A swinging arm at the exit of a tray machine steadies the front wall of high trays. This short shaft joins the arm's lever to its gearmotor.

- Motor side: a hollow shaft, 20 mm in bore and 32 deep, with a keyway for a 6 x 6 mm key. It is the only bearing.
- Lever side: a 12 mm stainless plate with a 25.2 mm hole, welded on. Its middle is 22 mm outside the hollow shaft's mouth.
- Torque: 23 N m rated, 60 N m at peak.
- At peak the lever's rod pushes with 316 N, at worst 382 mm from the mouth of the hollow shaft.
- It swings 90 degrees, once for every tray.
- No room for a screw through the motor.
- 40 a year.

Since the lever is stainless and gets welded on, I chose a stainless steel for the shaft as well: duplex 1.4462, because 304 is too weak at the keyseat, as the sum below shows. The lever's end is 25 mm across and 30 mm long. The plate covers 16 to 28 mm of it, so 2 mm stand out beyond for a weld on the outside.

The step down to 19.96 mm is the shoulder that sets the depth in the motor. That end is 31 mm long, 1 mm short of the bottom.

Bending matters most. At the step it is 316 N x 0.382 m = 121 N m, which is 154 MPa. With 38 MPa of shear it comes to about 168 MPa. The keyseat begins 3.5 mm further in and leaves a section modulus of about 640 mm³: 191 MPa of bending and 42 MPa of shear, together about 205 MPa. That is the whole yield of 304, so at peak, with the rod loaded at its very tip, a shaft of 304 would have no margin. The yield of duplex 1.4462 is 450 MPa, which gives a factor of 2.2 at the same size, and it welds to the lever with duplex filler.

A 25 mm keyseat, 3.5 mm deep, takes the torque; at peak the key's side carries 6 kN on 47 mm², or 126 MPa. Retaining compound keeps the shaft in, as no screw can reach it.

CAD program (CadQuery, mm):

```python
"""Tucker shaft, of duplex stainless 1.4462. Its shoulder lies on z = 0; a key drives it, and retaining compound keeps it in the motor's hollow shaft."""

import cadquery as cq

SOCKET = {35: 55, 25: 40, 20: 32}  # depth of a motor's hollow shaft
KEYS = {20: (6, 6, 3.5, 2.8), 25: (8, 7, 4, 3.3), 32: (10, 8, 5, 3.3), 35: (10, 8, 5, 3.3), 70: (20, 12, 7.5, 4.9), 90: (25, 14, 9, 5.4)}  # DIN 6885: width, height, depth in shaft and hub
FOLD_SHAFT = 25


def turned(*profile):
    """Revolves (diameter, z) corners about Z."""
    return (
        cq.Workplane("XZ")
        .polyline([(d / 2, z) for d, z in profile])
        .close()
        .revolve(360, (0, 0, 0), (0, 1, 0))
    )


def keyseat(d, middle, length):
    w, _, depth, _ = KEYS[d]
    return (
        cq.Workplane("YZ", origin=(d / 2 - depth, 0, middle))
        .slot2D(length, w, 90)
        .extrude(depth + 1)
    )


def drive_key(bore, shoulder):
    """Middle and length of the key in a motor's hollow shaft."""
    return shoulder + SOCKET[bore] / 2, {35: 45, 25: 32, 20: 25}[bore]


length = SOCKET[20] - 1
bar = turned((0, -30), (FOLD_SHAFT - 2, -30), (FOLD_SHAFT, -29), (FOLD_SHAFT, 0), (19.96, 0), (19.96, length - 1), (18, length), (0, length))

result = bar.cut(keyseat(20, *drive_key(20, 0)))
```
